- Closes a robot gripper's gears, holds the front bearing of its lead screw, and carries the palm.
- Datum: screw axis and the front face of the gear plate behind.
- Housing behind: Ø88, with an R28 lobe centred at y = -30. It ends 2 mm behind the plate's face. M3 threads at (±22.1, 31.5) and (±17, -46).
- Gear plate: the housing's outline, 1.96 mm further in: Ø84.08 with an R26.04 lobe.
- Gears: Ø42 on the axis, Ø22 at y = -30, both from 6 to 11.5 ahead.
- Bearing: 6 x 15 x 5, from 12 ahead. Thrust toward the palm 280 N, 500 N at peak.
- Palm: stands 18 ahead, with M3 threads on Ø30 at 45° and Ø3 dowels at (±16, 0). It carries 1 kg, 168 ahead.
- The large gear's set screw, facing -x and 3.3 ahead, must be reachable when closed.
- 100 a year.

Bearing seat, dowel holes and gear room must all agree with one axis, so I mill the cover from a solid piece of 6061 and anodise it. A casting would need the same cuts anyway.

The outline follows the housing, with walls of 2.5 mm. The room inside is 12 mm deep from the plate, 0.5 mm more than the gears. A shallow recess at the rim slips over the gear plate and centres the cover, and a 0.3 mm seam to the housing makes sure that it clamps on the plate.

The front is 6 mm thick. The bearing's seat leaves a lip of 0.9 mm with a Ø13 hole; 500 N shears it with 500 / (π x 15 x 0.9) = 12 MPa. The palm's screws are sunk from inside, clear of the gears, and the cover's own from the front. A 3.5 mm hole in the side admits the key.

The model, in CadQuery:

```python
"""Gear cover. z runs along the screw's axis toward the palm, and the gear plate's front face lies at z = 324."""

import math
import cadquery as cq


def polar(radius, angle):
    return (radius * math.cos(math.radians(angle)), radius * math.sin(math.radians(angle)))


def circle_of(diameter, count, start=0):
    return [polar(diameter / 2, start + 360 * k / count) for k in range(count)]


def both(spots):
    """Spots on the right, and their mirror images on the left."""
    return [*spots, *((-x, *rest) for x, *rest in spots[::-1] if x)]


CLEARANCE = {2.5: 2.9, 3: 3.4, 4: 4.5, 5: 5.5, 6: 6.6}
COUNTERBORE = {2.5: 5, 3: 6, 4: 8, 5: 10, 6: 11}
RING_PRESS = 0.01  # N7 seat: the fit keeps the bearing's outer ring from creeping, and the lip takes its thrust
DOWEL_SLIP = 0.05  # a dowel stays in one piece, and the other lifts off it by hand
LEAD_IN = 0.5
LOBE_R, LOBE_OFFSET, HOUSING_WALL = 28, 30, 2.5
HAND_D = 88
HAND_SEAM = 322
HAND_END = 342
HAND_SCREWS = both([polar(38.5, 55), (17, -46)])
MOTOR_PLATE_Z = (318, 324)
PLATE_LEDGE = 0.6
GEAR_ROOM_END = 336
LEAD_BEARING_D = 15
SET_SCREW_Z = 327.3
PALM_MOUNT_SCREWS = circle_of(30, 4, 45)
PALM_MOUNT_DOWELS = both([(16, 0)])


def spot(x, y, angle):
    return cq.Location((x, y, 0), (0, 0, 1), angle)


def raised(sketch, z0, z1):
    return cq.Workplane("XY", origin=(0, 0, z0)).placeSketch(sketch).extrude(z1 - z0)


def lobed(wall=0):
    """The section of a round housing with a side lobe, or of the room in it."""
    return (
        cq.Sketch()
        .push([spot(0, 0, -90)])
        .circle(HAND_D / 2 - wall)
        .push([spot(0, -LOBE_OFFSET, 90)])
        .circle(LOBE_R - wall)
        .clean()
        .reset()
        .vertices()
        .fillet(8.5 + wall)
        .reset()
    )


def hand_room(boss_d=9, radius=5.5):
    """The section of the room between its screw bosses."""
    return (
        lobed(HOUSING_WALL)
        .push([spot(x, y, math.degrees(math.atan2(y, x))) for x, y in HAND_SCREWS])
        .circle(boss_d / 2, mode="s")
        .reset()
        .vertices()
        .filter(lambda v: any(abs(math.dist((v.X, v.Y), boss) - boss_d / 2) < 0.001 for boss in HAND_SCREWS))
        .fillet(radius)
        .reset()
    )


cover = raised(lobed(), HAND_SEAM + 0.3, HAND_END).faces(">Z").edges().chamfer(1)
cover = cover.cut(raised(hand_room(), HAND_SEAM, GEAR_ROOM_END))
cover = cover.cut(raised(lobed(HOUSING_WALL - PLATE_LEDGE), HAND_SEAM, MOTOR_PLATE_Z[1]))

# A bored seat with a lead-in.
seat_r = (LEAD_BEARING_D - RING_PRESS) / 2
seat = (
    cq.Workplane("XZ")
    .polyline([
        (0, GEAR_ROOM_END),
        (seat_r + LEAD_IN, GEAR_ROOM_END),
        (seat_r, GEAR_ROOM_END + LEAD_IN),
        (seat_r, GEAR_ROOM_END + 5.1),
        (0, GEAR_ROOM_END + 5.1),
    ])
    .close()
    .revolve(360, (0, 0), (0, 1))
)
cover = cover.cut(seat)

room_end = cq.Workplane(cq.Plane((0, 0, GEAR_ROOM_END), (1, 0, 0), (0, 0, -1)))
hand_end = cq.Workplane("XY", origin=(0, 0, HAND_END))
cover = (
    cover.copyWorkplane(room_end)
    .hole(LEAD_BEARING_D - 2)
    .copyWorkplane(room_end)
    .pushPoints(PALM_MOUNT_SCREWS)
    .cboreHole(CLEARANCE[3], COUNTERBORE[3], 3.2)
    .copyWorkplane(hand_end)
    .pushPoints(HAND_SCREWS)
    .cboreHole(CLEARANCE[3], COUNTERBORE[3], 5)
    .copyWorkplane(hand_end)
    .pushPoints(PALM_MOUNT_DOWELS)
    .cskHole(3 + DOWEL_SLIP, 3 + DOWEL_SLIP + 0.6, 90)
)

# the key reaches the gear's set screw through here
key_hole = cq.Workplane("YZ", origin=(-HAND_D / 2, 0, SET_SCREW_Z)).circle(3.5 / 2).extrude(HOUSING_WALL + 0.5)
cover = cover.cut(key_hole)

result = cover
```
